A square steel tube of 40 x 40 x 2 mm is the spine of a waiter robot's upper body, and this part stands it on the frame. From the tube's axis, with y pointing back, the waist plate below has M8 nuts at x = ±30 and y = ±34, and openings for leads that begin at y = ±65 and stay free. At its middle a rubber grommet 23 mm across stands up 1.5 mm, and its lead goes on up the tube. A plastic ring, which centres the body's shell, is screwed on top at x = ±52 and y = ±34 through 6.6 mm holes. The tray in the robot's hands and a guest's push put 85 N m into the joint fore and aft. The yearly need is 300.

The bolts lie 14 mm outside the tube's walls, so the foot bends between them. A pair of bolts pulls 85 N m / 68 mm = 1.25 kN, which makes 17.5 N m at the wall, or 9 MPa across the 124 mm width. Strength is easily had. The thickness of 9.53 mm is for stiffness: it makes the foot eight times as stiff as a 4.76 mm plate, and so spreads the moment over the whole weld round the tube.

The foot is laser-cut from S235, which welds well to the spine. Its outline of 124 x 94 mm ends 18 mm before the openings for the leads. A 26 mm hole clears the grommet.

The bolt holes are 10 mm, wide for M8, so the body can be shifted a little before it is tightened. The four holes for the ring are tapped M5 through the full thickness, 1.9 diameters, and need no nuts.

The part in build123d (millimetres):

```python
"""Spine foot. Stiff enough to spread the tray's moment over the whole seam of the spine."""

from build123d import *

WAIST_BOLTS = (60, 68)
FOOT = (124, 94)
FOOT_T = 9.53
FOOT_HOLE = 10
WAIST_FORMER_SCREWS = (104, 68)
GROMMET_D = 20
GROMMET_LIP = 1.5
SIDES = (1, -1)  # the robot's left, then its right


def grid(pitch_x, pitch_y):
    return [(x * pitch_x / 2, y * pitch_y / 2) for x in SIDES for y in SIDES]


with BuildPart() as foot:
    with BuildSketch():
        RectangleRounded(*FOOT, 12)
        Circle(GROMMET_D / 2 + 2 * GROMMET_LIP, mode=Mode.SUBTRACT)
        with Locations(*grid(*WAIST_BOLTS)):
            Circle(FOOT_HOLE / 2, mode=Mode.SUBTRACT)  # M8, ISO 273 coarse
    extrude(amount=FOOT_T)
    with Locations(*grid(*WAIST_FORMER_SCREWS)):
        Hole(5 / 2)

result = foot.part
```
